This closes the rear of a robot's spring balancer, behind the moving plate that the springs push on. Measure from the joint face, on the balancer's axis.

- Housing: bore 244 mm, 6 mm deep; twelve M8 threads on a 281 mm circle; body 266 mm across.
- Moving parts at their rearmost: a plate 222 mm across reaches 103 mm back, its 120 mm middle 113 mm, and a 30 mm screw head 125 mm.
- The plate travels 126 mm, so air must pass through three 7.5 mm press-in breathers.
- A jack must reach the rod along the axis; a 48 mm plug closes its hole afterwards.
- Brackets stand 160 mm to each side of the axis.
- While the rod's far end is pinned to the robot's arm, no spring force passes through this part, but it takes knocks and weld spatter.
- With that end unpinned, at assembly or repair, the springs push the plate back with 21 kN at the place given above, and 208 N less for each millimetre farther. Only the jack or this part's end wall then stops it.
- 1,500 are needed each year.

With no spring force to carry in service, the can is sized by what moves inside it and by rough handling. Ductile iron, sand cast mouth up round a core, gives flange, shell and boss in one pour; a fabricated can would need welds at both ends.

The end wall starts 129 mm back, 4 mm behind the screw head's rearmost point. Shell and end wall are 10 to 11 mm thick. A boss thickens the end to 16 mm round the plug's hole.

If the rod is unpinned and the jack let down, the plate's middle comes to rest on the end wall, 129 - 113 = 16 mm farther back, with 21 - 16 x 0.208 = 18 kN. That is 1.5 kN for each screw, and bends the wall, taken as a disc supported at its rim, to about 100 MPa; common ductile iron yields at 250 MPa. The sum doesn't cover a jack that slips. Whoever takes out the screws in that state lets the springs throw can and plate backward, and nothing about a plain can shows it. So a stainless steel label on the end wall, facing whoever turns the screws, says: springs under load, unscrew only in a press that holds can and housing together. A rod pinned to the arm isn't enough: once the can is off, whoever pulls that pin or undoes the plate's screw frees 21 kN or more with no wall behind it.

The label is 110 x 36 mm and 1 mm thick, and lies flat between the boss and the rounded rim, clear of the breathers. Two grooved pins hold it after painting, since knocks and spatter could loosen a glued one. Their 3 mm holes are 7 mm deep and leave 4 mm of the wall; farther out and shallower than the breather holes, they weaken it less.

The flange is 300 mm across, which leaves 10 mm to each bracket, and 12 mm thick under the M8 heads. A 5 mm spigot centres the can in the housing's bore. The three breather holes, on a 150 mm circle, also hold the casting while both ends are milled, so they cost no extra features.

CAD program (CadQuery, mm):

```python
"""Balancer can."""

import math
import cadquery as cq


def polar(r, angle):
    return r * math.cos(math.radians(angle)), r * math.sin(math.radians(angle))


def ring(r, count, start=0):
    return tuple(polar(r, start + 360 * k / count) for k in range(count))


LEAD = 0.6  # lead-in chamfer of bores, pilots and shaft ends
STOCK = 3  # machining stock on castings
FIXTURE_HOLE = 7.5  # holes by which the castings are held for milling
PLAY = 0.04  # comes off every pilot and sliding shaft, and twice off a milled pilot
CLEAR = {3: 3.4, 4: 4.5, 5: 5.5, 6: 6.6, 8: 9, 10: 11, 12: 13.5, 16: 17.5, 20: 22}
BALANCER_R = 133
BALANCER_REAR = -195
BALANCER_JOINT = -55
CAN_SCREWS = ring(140.5, 12, 15)
CAN_FLANGE_T, CAN_PILOT = 12, 244
VENTS = ring(75, 3, 60)
LABEL_PINS = (72, -50), (72, 50)  # grooved pins 3 x 6 of the warning label, 110 x 36 x 1


def turned(profile):
    return cq.Workplane("XZ").polyline(profile).close().revolve(360, (0, 0, 0), (0, 1, 0))


def round_edge(body, r, size):
    """Fillets the turned edge of radius r."""
    return body.edges("%CIRCLE").filter(lambda e: abs(e.radius() - r) < 1e-3).fillet(size)


def holes(z, points, d, depth):
    """Cutters from height z, upwards if the depth is positive."""
    return cq.Workplane("XY", origin=(0, 0, z)).pushPoints(points).circle(d / 2).extrude(depth)


def balancer_can_skin():
    high = BALANCER_JOINT - BALANCER_REAR
    skin = turned([
        (0, -8), (150, -8), (149, CAN_FLANGE_T + STOCK), (BALANCER_R, CAN_FLANGE_T + STOCK),
        (129, high), (48, high), (44, high + 5), (0, high + 5),
    ])
    for r, size in ((BALANCER_R, 3), (129, 20), (48, 4), (44, 3)):
        skin = round_edge(skin, r, size)
    return skin


def balancer_can_room():
    high = BALANCER_JOINT - BALANCER_REAR
    room = turned([
        (0, -8), (116, -8), (116, 8), (122, 24), (119, high - 11),
        (21, high - 11), (21, high + 5), (0, high + 5),
    ])
    return round_edge(room, 119, 12)


def make_balancer_can():
    high = BALANCER_JOINT - BALANCER_REAR

    # takes the stock off the casting
    skim = cq.Workplane("XY", origin=(0, 0, -5)).circle(155).extrude(-12)
    pilot = cq.Workplane("XY").circle(155).circle(CAN_PILOT / 2 - PLAY).extrude(-6)
    flange = (
        cq.Workplane("XY", origin=(0, 0, CAN_FLANGE_T))
        .circle(155)
        .circle(BALANCER_R + 0.5)
        .extrude(20 - CAN_FLANGE_T)
    )

    # a bore with a lead-in
    top = high + 5
    seat = turned([
        (0, top), (0, top - 20), (24, top - 20), (24, top - LEAD), (24 + LEAD, top),
    ])

    return (
        balancer_can_skin()
        .cut(balancer_can_room())
        .cut(skim)
        .cut(pilot)
        .cut(flange)
        .cut(holes(0, CAN_SCREWS, CLEAR[8], 13))
        .cut(holes(0, VENTS, FIXTURE_HOLE, 150))
        .cut(holes(high, LABEL_PINS, 3, -7))
        .cut(seat)
    )


result = make_balancer_can()
```
